- Balances the turning parts of a rate table in steps of about 1 kg. Weights are added, removed and stacked on one another.
- Mounting: M8 threads in the platter and in a steel disc behind it. Headless M8 × 30 studs join weight to table and weight to weight, half in each.
- On the platter they are mounted 237 mm from the axis; the rim is at 290 mm.
- A 0.5 mm plastic film protects the face beneath.
- Motion: 500 deg/s, so about 20 N sideways on a 1.1 kg weight.
- Bare hands, indoors.
- 150 a year, five on each table.

A plain cylinder is the cheapest way to place a known mass, and it can be gripped with a strap wrench. At 68 mm diameter and 38 mm long, 138 cm³ of steel weighs 1.1 kg. On the platter it stays 19 mm inside the rim.

303 stainless is turned from bar. It cuts and taps freely and needs no paint, which would chip when weights are stacked.

One core hole runs right through and is tapped M8 for 17 mm from each end. Half a stud, 15 mm, goes in without bottoming, and either end can face the table. Both rims have a 0.5 mm chamfer, so they cut neither the film nor a hand.

The part in build123d (millimetres):

```python
"""Large weight."""

from typing import NamedTuple
from build123d import *

WEIGHTS = {"large": (68, 38), "small": (48, 38), "medium": (64, 76), "long": (68, 114)}
DOWN = (Align.CENTER, Align.CENTER, Align.MAX)
COARSE = {3: 0.5, 4: 0.7, 5: 0.8, 6: 1, 8: 1.25, 12: 1.75, 16: 2}
CORE = {(8, 1.25): 6.8, (12, 1.75): 10.2}


class Holes(NamedTuple):
    """Like holes: their mouths, the way in, and "drill", "ream", "tap" or "slot". through: the thickness, if they break through. sink: a counterbore's diameter and depth. edge: the chamfer at the mouth."""
    name: str
    at: list
    way: tuple
    kind: str
    d: float
    depth: float
    through: float = 0
    sink: tuple = (0, 0)
    fine: float = 0
    edge: float = 0
    mouth = property(lambda h: h.sink[0] or h.d)
    pitch = property(lambda h: h.fine or COARSE[h.d])
    core = property(lambda h: CORE.get((h.d, h.pitch), h.d - h.pitch))
    drilled = property(lambda h: h.through or h.depth + (3 * h.pitch if h.kind == "tap" else 0))

    def seats(self):
        """Where the screws of these holes bear."""
        return [Plane(Vector(p) + Vector(self.way) * self.sink[1], z_dir=-Vector(self.way)).location for p in self.at]


def drill(*groups):
    """Cuts groups of holes into the part that is being built."""
    for holes in groups:
        steps = [(holes.d, holes.depth), holes.sink] + ([(holes.core, holes.drilled)] if holes.kind == "tap" and holes.drilled > holes.depth else [])
        with Locations(*[Plane(p, z_dir=-Vector(holes.way)) for p in holes.at]):
            for d, depth in steps:
                if d:
                    Cylinder(d / 2, depth, align=DOWN, mode=Mode.SUBTRACT)
            if holes.edge:
                Cone(holes.mouth / 2 - holes.edge, holes.mouth / 2 + holes.edge, 2 * holes.edge, align=DOWN, mode=Mode.SUBTRACT)


def broken(corners):
    """The points of a half section from (r, z) or (r, z, chamfer) corners."""
    points = []
    for before, corner, after in zip(corners[-1:] + corners, corners, corners[1:] + corners[:1]):
        here = Vector(*corner[:2])
        ends = [here + (Vector(*other[:2]) - here).normalized() * corner[2] for other in (before, after)] if corner[2:] else [here]
        points += [(p.X, p.Y) for p in ends]
    return points


def half_section(corners):
    with BuildSketch(Plane.XZ) as section:
        Polygon(*broken(corners), align=None)
    return section.sketch


TO_FLOOR, TO_SKY = (0, 0, -1), (0, 0, 1)


def turned(corners, *holes):
    """A piece that is revolved from its half section, and drilled."""
    with BuildPart() as piece:
        revolve(half_section(corners), Axis.Z)
        drill(*holes)
    return piece.part


def weight_section(size):
    d, length = WEIGHTS[size]
    return [(0, 0), (d / 2, 0, 0.5), (d / 2, length, 0.5), (0, length)]


def weight_holes(size):
    length = WEIGHTS[size][1]
    return [Holes("stud", [(0, 0, z)], way, "tap", 8, 17, length) for z, way in ((length, TO_FLOOR), (0, TO_SKY))]


result = turned(weight_section('large'), *weight_holes('large'))
```
